- A booth of up to 500 kg hangs from four long M12 eye bolts, one near each corner. They pass down through a hollow roof into nuts in the cabinets below.
- At each bolt the roof is two 1.2 mm sheets with 86.4 mm clear between them, and a 1 mm cover lies on the upper one. All three have 14 mm holes.
- This part lets the eye bolt be tightened on its collar without the roof caving in.
- Load: compression along the bolt. A quarter of the weight is 1.2 kN; allow 5 kN for tightening by hand. A spreader keeps the pull vertical.
- It stays in the roof for good; the roof is painted as a whole.
- Quantity: 1200 a year.

It is a plain strut round a bolt, so I saw it from S235 tube, tumble off the burrs and weld it into the roof before powder coating.

The length is the clear height, 86.4 mm, so both sheets are backed the moment the collar comes down. The 14 mm bore continues the holes in the sheets and leaves the M12 bolt 1 mm all round, so it finds its nut even if roof and cabinet are slightly off.

Outside it is 18 mm, a 2 mm wall. That makes 100 mm² of section, and 5 kN presses it with 50 MPa, well under the 235 MPa yield. The lifting force itself goes down the bolt into the nut, so the sleeve sees only the clamping.

CAD program (build123d, mm):

```python
"""Lifting sleeve. Stands between the roof's floor and lip, so that an eye bolt can be drawn tight on its collar."""

from build123d import *

SHEET = 1.2  # cabinets, base, roof and wall panels
CLEAR = {3: 3.4, 4: 4.5, 5: 5.5, 6: 6.6, 12: 14}  # screw holes
WELD_NUT_D = 12
ROOF_H = 90
LIFT_SLEEVE_D, LIFT_SLEEVE_L = 18, ROOF_H - 3 * SHEET

with BuildPart() as sleeve:
    Cylinder(LIFT_SLEEVE_D / 2, LIFT_SLEEVE_L)
    Hole(CLEAR[WELD_NUT_D] / 2)

result = sleeve.part
```
